Please design the driving gear for the index finger of a prosthetic hand. It sits on a hobby servo that stalls at 1.2 N m.

The servo's output has a 25-tooth spline, 5.8 mm across and 4 mm high, with a shoulder 0.3 mm above the case and an M3 thread in its end. The retaining screw has a collar 7.5 mm in diameter, which must draw the gear down on the shoulder.

It drives a stainless sector of 24 teeth, module 1, 20° pressure angle, 4 mm wide, on an axis 20.5 mm away. The sector's near face lies 0.65 mm above the shoulder. The finger turns 90° and reverses at every grip. Dry indoor air, a little grease. We build five hands a year, with one such gear each.

Centre distance and sector leave 20.5 − 12 = 8.5 mm of pitch radius, so 17 teeth of module 1. That is just enough to avoid undercut at 20°.

At stall the teeth carry 1.2 / 0.0085 = 141 N. Over the 4 mm of contact that is 141 / (4 × 1 × 0.30) = 118 MPa, too much for a printed plastic but easy for brass. Brass C260 also runs on stainless without seizing, and is soft enough to broach.

The gear is a plain disc 5 mm thick. It overlaps the sector on both faces, so small errors along the axis don't narrow the contact. It also stands above the spline's end, so the screw's collar bears on the gear and clamps it. The spline engages over 3.7 mm.

Tooth roots are rounded 0.3, and the teeth are thinned by 0.05 for backlash. A laser-cut blank is drilled, broached, and then hobbed on its own spline, which keeps teeth and bore true.

The part in FreeCAD (millimetres):

```python
"""Index pinion."""

import math

import FreeCAD as App
import Part
from FreeCAD import Vector

SPLINE = 5.8
SPLINE_TEETH = 25
MODULE = 1
PINION_TEETH = 17
BACKLASH = 0.1
TOOTH_FILLET = 0.3
PINION_T = 5


def turn(r, angle):
    """The point that lies r from the origin, turned counter-clockwise from y."""
    return Vector(-r * math.sin(math.radians(angle)), r * math.cos(math.radians(angle)), 0)


def gear(teeth, phase, thickness):
    """Involute teeth, 20 degrees, with rounded roots; one points at the angle phase."""
    pitch, pressure = MODULE * teeth / 2, math.radians(20)
    base, root, tip = pitch * math.cos(pressure), pitch - 1.25 * MODULE, pitch + MODULE
    involute = lambda a: math.tan(a) - a
    half = lambda r: math.degrees((math.pi * MODULE - BACKLASH) / (4 * pitch) + involute(pressure) - involute(math.acos(min(base / r, 1))))
    radii, step = [base + (tip - base) * (k / 4) ** 1.5 for k in range(5)], 360 / teeth

    def line(a, b):
        return Part.LineSegment(a, b).toShape()

    def flank(middle, side):
        curve = Part.BSplineCurve()
        curve.interpolate([turn(r, middle + side * half(r)) for r in radii])
        return curve.toShape()

    edges = []
    for middle in (phase + k * step for k in range(teeth)):
        edges += [
            line(turn(root, middle - half(root)), turn(base, middle - half(base))),
            flank(middle, -1),
            line(turn(tip, middle - half(tip)), turn(tip, middle + half(tip))),
            flank(middle, 1),
            line(turn(base, middle + half(base)), turn(root, middle + half(root))),
            line(turn(root, middle + half(root)), turn(root, middle + step - half(root))),
        ]
    solid = Part.Face(Part.Wire(edges)).extrude(Vector(0, 0, thickness))
    roots = [
        e for e in solid.Edges
        if e.BoundBox.ZLength > thickness / 2
        and math.hypot(e.CenterOfMass.x, e.CenterOfMass.y) < root + 0.01
    ]
    return solid.makeFillet(TOOTH_FILLET, roots)


def spline_points():
    return [turn(SPLINE / 2 - 0.25 * (k % 2), 180 * k / SPLINE_TEETH) for k in range(2 * SPLINE_TEETH)]


# On the servo's spline of 25 teeth
points = spline_points()
spline = Part.Face(Part.makePolygon(points + points[:1])).extrude(Vector(0, 0, PINION_T))
pinion = gear(PINION_TEETH, 180 / PINION_TEETH, PINION_T).cut(spline)

result = pinion
Part.show(result)
```
